Staff put bottles and menus on the roof of a delivery robot. Two identical pieces, the second turned by half a turn, form a low rim that stops them from sliding off. Each piece covers one side and half of both ends. Origin in the middle of the tray, on the roof.

- M4 threads under the roof at x 208, y ±100, and at x 150, y ±233.
- The pieces meet at x 0.
- Keep at least 380 × 430 free inside, and stay within 480 × 530 outside.
- At least 12 high, with no sharp corners.
- People will grab it to pull the robot along; allow 100 N.
- 300 pieces a year.

A rim this size could be four bars with corner joints, but those gather dirt. I bend each half from one bar, 15.875 wide and 14.287 high, so the only joints are the two butts in the middle of the ends. Each half stops 0.3 short of the middle, which leaves a 0.6 gap for bending tolerance.

The bar's middle line runs through all four threads. Its corners have a radius of 42 there, which stretches the outer face by 7.94 / 42 = 19%. That is too much for hardened T6, so the bar is 6061 in the softer T4 temper.

Four 4.5 holes are drilled after bending, since bending would shift them. They all lie on straight stretches. Screws go down through the full height, so a 100 N pull is shared by four of them. The free tray inside measures 400 × 450.

Bending rounds only the corners of the tray. The bar's long edges and cut ends would stay square, with no radius at all, just where hands pull. So every edge that doesn't lie on the roof has a radius of 1, except at the four holes: there it would open the top to 6.5 and leave the 7.6 head of an M4 button screw hardly any seat.

The part in FreeCAD (millimetres):

```python
"""Roof rim."""

import math

import FreeCAD as App
import Part
from FreeCAD import Vector

CLEARANCE = {2.9: 3.2, 3: 3.4, 4: 4.5, 5: 5.5, 6: 6.6, 8: 9, 10: 10.5}
FENCE_X = 208
FENCE_REACH = 233
FENCE_R = 42
FENCE_W = 15.875
FENCE_H = 14.287
FENCE_JOINT = 0.3
FENCE_EDGE = 1
FENCE_SIDE_HOLES = [(FENCE_X, y) for y in (-100, 100)]
FENCE_END_HOLES = [(150, y) for y in (-FENCE_REACH, FENCE_REACH)]


def bent_line(offset):
    """The edges of the rim's middle line, moved outwards by offset, and their two end points."""
    x, y, r = FENCE_X + offset, FENCE_REACH + offset, FENCE_R + offset
    cx, cy = FENCE_X - FENCE_R, FENCE_REACH - FENCE_R
    k = r * math.sqrt(0.5)
    start, end = Vector(FENCE_JOINT, -y, 0), Vector(FENCE_JOINT, y, 0)
    edges = [
        Part.LineSegment(start, Vector(cx, -y, 0)).toShape(),
        Part.Arc(Vector(cx, -y, 0), Vector(cx + k, -cy - k, 0), Vector(x, -cy, 0)).toShape(),
        Part.LineSegment(Vector(x, -cy, 0), Vector(x, cy, 0)).toShape(),
        Part.Arc(Vector(x, cy, 0), Vector(cx + k, cy + k, 0), Vector(cx, y, 0)).toShape(),
        Part.LineSegment(Vector(cx, y, 0), end).toShape(),
    ]
    return edges, start, end


outer, outer_start, outer_end = bent_line(FENCE_W / 2)
inner, inner_start, inner_end = bent_line(-FENCE_W / 2)
end_cap = Part.LineSegment(outer_end, inner_end).toShape()
start_cap = Part.LineSegment(inner_start, outer_start).toShape()
section = Part.Face(Part.Wire(outer + [end_cap] + inner[::-1] + [start_cap]))
rim = section.extrude(Vector(0, 0, FENCE_H))

top = [e for e in rim.Edges if abs(e.CenterOfMass.z - FENCE_H) < 0.01]
ends = [
    e for e in rim.Edges
    if abs(e.CenterOfMass.x - FENCE_JOINT) < 0.01 and abs(e.CenterOfMass.z - FENCE_H / 2) < 0.01
]
rim = rim.makeFillet(FENCE_EDGE, top + ends)  # before the holes, whose edges stay square to seat the screw heads

holes = [
    Part.makeCylinder(CLEARANCE[4] / 2, FENCE_H, Vector(x, y, 0))
    for x, y in FENCE_SIDE_HOLES + FENCE_END_HOLES
]
result = rim.cut(holes)
Part.show(result)
```
